Design the cap that closes the filling neck of a 20-litre spray tank on a drone. It is opened by hand, often with wet gloves, at every refill.

- Neck: 109 mm outside, 90 mm bore, 26 mm high, its outer lip rounded at 6 mm.
- Neck thread: 114 mm over the crests, 6 mm pitch, 1.7 turns, 20° flanks, crests 1.5 mm wide. It starts 18.5 mm below the mouth and climbs.
- Seal: a foam ring, 110 × 90 × 2 mm, to be squeezed to 1.35 mm on the mouth. It must stay in the cap when the cap is off.
- Breather: a push-in valve for a 12 mm hole in a 3 mm panel, at the centre.
- The liquid is farm chemical in water; 0 to 40 °C, in sunlight.
- Quantity: 3,000 a year.

Polypropylene resists the chemicals and moulds cheaply, so the body is injection moulded. Sunlight makes the plain grade brittle, so it must be ordered stabilised against ultraviolet.

The bore is 110 mm, which clears the neck by 0.5 mm a side and overlaps its thread by 2 mm. The groove is 114.4 mm across. That is 4.4 mm of undercut on the diameter, or 4%. Polypropylene can stretch that far, but flanks of 20° are too steep to slide off a core, so the thread is turned afterwards. It runs out into a relief under the seal, and both ends are chamfered to the root.

The thread's 110 mm bore lets the 110 mm ring through. A plain seat of 109.4 mm would grip it by only 0.3 mm a side, which is finer than soft foam is cut, so the ring could drop out when the cap is off. The seat is therefore 110 mm across and 2 mm deep, with a lip of 107 mm under it that holds the ring back by 1.5 mm a side. The ring is pushed in past the lip by hand. The lip is 1 mm thick and reaches 1.65 mm below the neck's mouth when the cap is closed. There the neck's rounding has narrowed it to 105.3 mm, so the lip clears it by 0.9 mm a side, more than the cap's play of 0.5 mm. The seat is turned with the thread.

The skirt is 23 mm deep and ends over 4 mm above the neck's foot, so the cap closes on its seal. Outside it is 118.4 mm, which leaves 1.9 mm of wall behind the relief. Twelve ribs give wet gloves a grip. The top is a 3 mm disc, as the breather needs, with four spokes and a raised rim.

The model, in build123d:

```python
"""Filler cap. z = 0 is the face that presses the seal."""

import math
from build123d import *

CUT = Mode.SUBTRACT
UP = (Align.CENTER, Align.CENTER, Align.MIN)
Z = Vector(0, 0, 1)
NECK_D = 109
NECK_H = 26
NECK_PITCH = 6
NECK_THREAD_Z = 7.5
NECK_THREAD_H = 2.5
THREAD_FLANK = 20
THREAD_CREST = 1.5
NECK_TURN = 50
CAP_BORE, CAP_ROOT, CAP_GROOVE, CAP_RELIEF = NECK_D + 1, NECK_D + 2 * NECK_THREAD_H + 0.6, 2, (-3, -7.5)  # the threads overlap by 2 mm a side
CAP_LIP = CAP_BORE - 3  # keeps the seal in the open cap; the rounding of the neck's mouth leaves room for it
CAP_LEAD = (CAP_ROOT - CAP_BORE) / 2  # both ends of the cap's thread are chamfered to its root
SEAL_T, SEAL_SET = 2, 1.35
CAP_D = 118.4
CAP_WALL = 3
CAP_SKIRT = 23


def sin(degrees):
    return math.sin(math.radians(degrees))


def cos(degrees):
    return math.cos(math.radians(degrees))


def tan(degrees):
    return math.tan(math.radians(degrees))


def peg(at, way, d, length, draft=0.0, mode=Mode.ADD):
    """A round boss or hole from a point along a direction; it narrows by the draft angle."""
    with Locations(Plane(Vector(at), z_dir=way)):
        if draft:
            Cone(d / 2, d / 2 - length * tan(draft), length, align=UP, mode=mode)
        else:
            Cylinder(d / 2, length, align=UP, mode=mode)


def outline(plane, points, radius=0, inset=0):
    with BuildSketch(plane) as sketch:
        Polygon(*points, align=None)
        if inset:
            offset(amount=-inset, kind=Kind.INTERSECTION)
        if radius:
            fillet(sketch.vertices(), radius)
    return sketch.sketch


def pad(plane, length, width, height, radius=0, draft=0.0, mode=Mode.ADD):
    """A rectangular boss, rib or pocket on a plane; it narrows by the draft angle."""
    ends = []
    for rise in (0, height):
        less = rise * tan(draft)
        with BuildSketch(plane.offset(rise)) as end:
            if radius:
                RectangleRounded(length - 2 * less, width - 2 * less, radius - less)
            else:
                Rectangle(length - 2 * less, width - 2 * less)
        ends.append(end.sketch)
    if draft:
        loft(ends, ruled=True, mode=mode)
    else:
        extrude(ends[0], height, mode=mode)


def turned(points, axis=Axis.Z, mode=Mode.ADD):
    """A profile of (radius, station) revolved about Z or X."""
    section = outline(Plane.XZ, points if axis == Axis.Z else [(x, -r) for r, x in points])
    revolve(section, axis, mode=mode)


def thread_rib(root, crest, pitch, start, turns, width=THREAD_CREST):
    """A coarse moulded thread about z, from its root radius to its crest; it begins on the x axis."""
    foot = width / 2 + abs(crest - root) * tan(THREAD_FLANK)
    with BuildPart() as rib:
        with BuildLine() as path:
            Helix(pitch, pitch * turns, crest, center=(0, 0, start))
        sweep(outline(Plane.XZ, [(root, start - foot), (crest + 0.04, start - width / 2), (crest, start + width / 2), (root, start + foot)]), path.line, is_frenet=True)
    return rib.part


CAP_THREAD_Z = NECK_THREAD_Z - NECK_H - SEAL_SET + 0.3  # where the cap's groove passes the start of the neck's thread, flank on flank
moulded = False

neck, lip, outer = CAP_BORE / 2, CAP_LIP / 2, CAP_D / 2
seat = [(lip, 0)] if moulded else [(neck, 0), (neck, -SEAL_T), (lip, -SEAL_T)]  # turned behind the lip
relief = [(neck - 0.27, CAP_RELIEF[0])] if moulded else [*[(CAP_ROOT / 2, z) for z in CAP_RELIEF], (neck, CAP_RELIEF[1] - CAP_LEAD)]
with BuildPart() as piece:
    turned([(6, 0), *seat, (lip, CAP_RELIEF[0]), *relief, (neck, CAP_LEAD - CAP_SKIRT), (neck + CAP_LEAD, -CAP_SKIRT), (outer + 0.3, -CAP_SKIRT), (outer, CAP_WALL + 1), (outer - 1, CAP_WALL + 2),
            (outer - 3, CAP_WALL + 2), (outer - 4, CAP_WALL), (17, CAP_WALL), (16.5, CAP_WALL + 2), (15, CAP_WALL + 2), (14.5, CAP_WALL), (6, CAP_WALL)])
    if not moulded:  # its flanks are too steep to strip off a core, so the thread is cut and runs out in a relief
        for turn in (-1, -0.15, 0.7, 1.55):
            groove = thread_rib(neck - 0.4, CAP_ROOT / 2 - 0.1, NECK_PITCH, CAP_THREAD_Z + turn * NECK_PITCH, 0.85, CAP_GROOVE)
            add(Rot(0, 0, NECK_TURN + 360 * turn) * groove, mode=CUT)
    for angle in range(15, 360, 30):  # grip ribs
        peg(((outer + 0.8) * cos(angle), (outer + 0.8) * sin(angle), -CAP_SKIRT + 1), Z, 4.4, CAP_SKIRT + 1, draft=1)
    for angle in range(45, 360, 90):  # spokes
        pad(Plane((36 * cos(angle), 36 * sin(angle), CAP_WALL - 0.5), x_dir=(cos(angle), sin(angle), 0)), 40, 4, 2, draft=5)

result = piece.part
```
